A small motor's can is open at the rear. This part closes it and holds the rear bearing in line with the front one. Depths are from the motor's front face.

- Can: mouth bore 23.6 mm, from a ledge 0.25 mm wide at depth 15.8 to a soft steel rim at 18.0.
- Bush: 5.24 mm across, pressed in from inside. Its 7.4 mm flange is 1.5 mm thick, with the thrust face at depth 17.0; its tail runs 1.9 mm rearward from the flange.
- Shaft: 2 mm, ending at depth 20.5.
- Connector: 7.0 x 2.9 mm, centred 8.4 mm off the axis, reaching depth 19.25; the plug enters from the rear.
- Circuit parts stand on a board whose rear face is at depth 15.0.
- Loads: 1.7 N sideways on the bush, 50 N rearward on its flange.
- Nothing may pass depth 24.
- Dry indoor air; 200,000 a year.

Bearing alignment decides the shape. The skirt is 23.65 mm across, 0.05 mm tight in the mouth, and its edge stands on the ledge, so the cover is both centred and square. A small chamfer on that edge leads it in.

I draw the cover from 0.5 mm DC01, zinc plated, since one set of tools then forms skirt, panel and boss. The boss bore is 5.2 mm, for a 0.04 mm press fit. The bush's flange bears on the panel from inside, so the 50 N push does not rely on that fit.

The shoulder lies at depth 17.5, which leaves 0.5 mm of can rim to stake over it. Inside the shoulder the panel rises to depth 19, and the circuit parts get 3.4 mm below its 0.1 mm insulating film.

A window 8.4 mm wide starts 6.3 mm from the axis and runs out through the skirt. It clears the connector by 0.65 mm toward the axis and 0.7 mm at each end.

The model, in OpenSCAD:

```openscad
// Rear cover.

$fn = 96;
eps = 0.01;

BAND_AT = 15.6;
BAND_RAMP = 0.2;
BOSS_D = 6.2;
BOSS_BORE = 5.2;
BOSS_H = 1.5;
BOSS_ROOT = 0.3;
BOSS_LIP = 0.15;
BOSS_THROAT = 0.3;  // restruck tight, so that the boss grips its bush over 1.4
MOUTH_D = 23.6;
SEAT_AT = BAND_AT + BAND_RAMP;
BODY_L = 19.0;
COVER_SHEET = 0.5;
COVER_CORNER = 0.8;
SHOULDER_AT = 17.5;
SKIRT_CHAMFER = 0.1;
COVER_D = MOUTH_D + 0.05;  // the can's mouth centres the cover and its ledge squares it, which lines up the two bushes
PANEL_D = 18.8;
PANEL_FOOT_D = 20.8;
PANEL_ROOT = 0.3;
WINDOW_W = 8.4;
WINDOW_FROM = 6.3;
WINDOW_CORNER = 0.5;  // 0.65 or more clear of the header all round

function unit(v) = v / norm(v);

// The arc of radius r that rounds corner p between its neighbours.
function arc(before, p, after, r) =
    let (
        a = unit(before - p),
        b = unit(after - p),
        half = acos(a * b) / 2,
        centre = p + unit(a + b) * r / sin(half),
        start = p + a * r / tan(half) - centre,
        from = atan2(start.y, start.x),
        turn = (180 - 2 * half) * sign(a.y * b.x - a.x * b.y),
        steps = ceil(abs(turn) / 10)
    )
    [for (i = [0 : steps]) centre + r * [cos(from + turn * i / steps), sin(from + turn * i / steps)]];

// An outline through corners [x, y], rounded where they are [x, y, radius].
module outline(corners) {
    n = len(corners);
    points = [for (c = corners) [c[0], c[1]]];
    polygon([
        for (i = [0 : n - 1])
            each len(corners[i]) == 3
                ? arc(points[(i + n - 1) % n], points[i], points[(i + 1) % n], corners[i][2])
                : [points[i]]
    ]);
}

COVER_OUTSIDE = [
    [BOSS_D / 2, BODY_L, BOSS_ROOT],
    [PANEL_D / 2, BODY_L, PANEL_ROOT + COVER_SHEET],
    [PANEL_FOOT_D / 2, SHOULDER_AT, PANEL_ROOT],
    [COVER_D / 2, SHOULDER_AT, COVER_CORNER]
];
PANEL_INSET = COVER_SHEET * tan(atan2(BODY_L - SHOULDER_AT, (PANEL_FOOT_D - PANEL_D) / 2) / 2);
PANEL_AT = BODY_L - COVER_SHEET;
SKIRT_BORE = COVER_D - 2 * COVER_SHEET;
// from the skirt in to the boss
COVER_INSIDE = [
    [SKIRT_BORE / 2, SHOULDER_AT - COVER_SHEET, COVER_CORNER - COVER_SHEET],
    [PANEL_FOOT_D / 2 - PANEL_INSET, SHOULDER_AT - COVER_SHEET, PANEL_ROOT + COVER_SHEET],
    [PANEL_D / 2 - PANEL_INSET, PANEL_AT, PANEL_ROOT],
    [BOSS_BORE / 2, PANEL_AT, BOSS_THROAT]
];

boss_end = BODY_L + BOSS_H;

module window() {
    linear_extrude(boss_end + eps)
        offset(r = WINDOW_CORNER)
            offset(delta = -WINDOW_CORNER)
                translate([WINDOW_FROM, -WINDOW_W / 2])
                    square([COVER_D / 2, WINDOW_W]);
}

difference() {
    rotate_extrude()
        outline(concat(
            [[BOSS_D / 2, boss_end, BOSS_LIP]],
            COVER_OUTSIDE,
            [
                [COVER_D / 2, SEAT_AT + SKIRT_CHAMFER],
                [COVER_D / 2 - SKIRT_CHAMFER, SEAT_AT],
                [SKIRT_BORE / 2, SEAT_AT]
            ],
            COVER_INSIDE,
            [[BOSS_BORE / 2, boss_end]]
        ));
    window();
}
```
